A servo drive sits on a steel plate, 25 mm thick, that swings a little on a fixed steel shelf. Three of these parts per drive keep the plate from lifting while it slides. With two drives a machine and ten machines a year, that makes 60.

Datum is the shelf's top face, on the axis of a threaded M10 hole. The plate lies on the shelf and has a 24 mm hole round that axis; it moves up to 4 mm sideways from centre. An M10 cap screw, with a 16 mm head, holds the part down with 15 kN. The plate may lift 0.2 mm at most but must never be clamped. The worst lift on one part is 3 kN, and it reverses whenever the machine does. The reducer's round housing stands on the plate, 24 mm from the axis. At one of the three places the plate has a straight edge 15 mm from the axis, which comes as near as 13.4 mm when the plate moves. There is grease, and some dust.

The screw must be tight while the plate stays free, so a sleeve takes the clamping force, at 15,000 / 90 = 167 MPa, which drawn bronze bar bears. It stands 25.15 mm high under its flange, which leaves the plate 0.15 mm of play before the screw is tightened. The clamping force shortens the bronze by 167 x 25.15 / 110,000 = 0.04 mm, so 0.11 mm is left. The errors of the sleeve's height and the plate's thickness must together stay within 0.08 mm either way, so that the plate is never clamped and never lifts more than 0.2 mm.

The sleeve is 15 mm across in the 24 mm hole, which allows 4.5 mm of movement each way if it stands exactly on the axis. Its 10.5 mm bore clears the screw by 0.25 mm all round, so it can sit that far off, and that leaves 4.5 - 0.25 = 4.25 mm. With a sleeve 16 mm across, the plate could strike it after 3.75 mm, 0.25 mm short of its full movement. The flange is 34 mm across and 5 mm thick. It overlaps the hole's edge by 5 mm when centred and stays at least 24 - 17 - 4 - 0.25 = 2.75 mm off the reducer as the plate moves, even if the sleeve sits off the axis. Under 3 kN it presses on the plate with 3,000 / 455 = 6.6 MPa, and where it overhangs the plate's edge with up to 3,000 / 399 = 7.5 MPa.

Phosphor bronze slides on steel without seizing if the grease runs thin. The part is turned and drilled from bar, parted off and faced, and the height under the flange is the one size to hold closely.

The part in build123d (millimetres):

```python
"""Hold-down sleeve. Its screw clamps it to the shelf, and the drive plate slides under its flange."""

from build123d import *

Y_PLATE = (124, 240, 25)
SWING_PLAY = 0.15  # between the drive plate and the sleeves' flanges; plate and sleeve use up 0.12 of it at worst
SLEEVE = (10.5, 15, Y_PLATE[2] + SWING_PLAY)  # lets the plate move 4 each way, even with the sleeve 0.25 off its screw's axis
SLEEVE_FLANGE = (34, 5)


def outline(points, plane=Plane.XY):
    """A polygon; a third number rounds that corner."""
    if sum(a[0] * b[1] - a[1] * b[0] for a, b in zip(points, points[1:] + points[:1])) < 0:
        points = points[::-1]
    with BuildSketch(plane, mode=Mode.PRIVATE) as sketch:
        Polygon(*[p[:2] for p in points], align=None)
        for u, v, r in (p for p in points if len(p) == 3):
            fillet(sketch.vertices().sort_by_distance((u, v, 0))[0], r)
    return sketch.sketch


def turned(points):
    """Revolves a profile of (diameter, z) about z."""
    revolve(outline([(d / 2, z) for d, z in points], Plane.XZ), Axis.Z)


(bore, d, high), (flange, thick) = SLEEVE, SLEEVE_FLANGE
with BuildPart() as sleeve:
    turned([(bore, 0), (d, 0), (d, high), (flange, high), (flange, high + thick), (bore, high + thick)])

result = sleeve.part
```
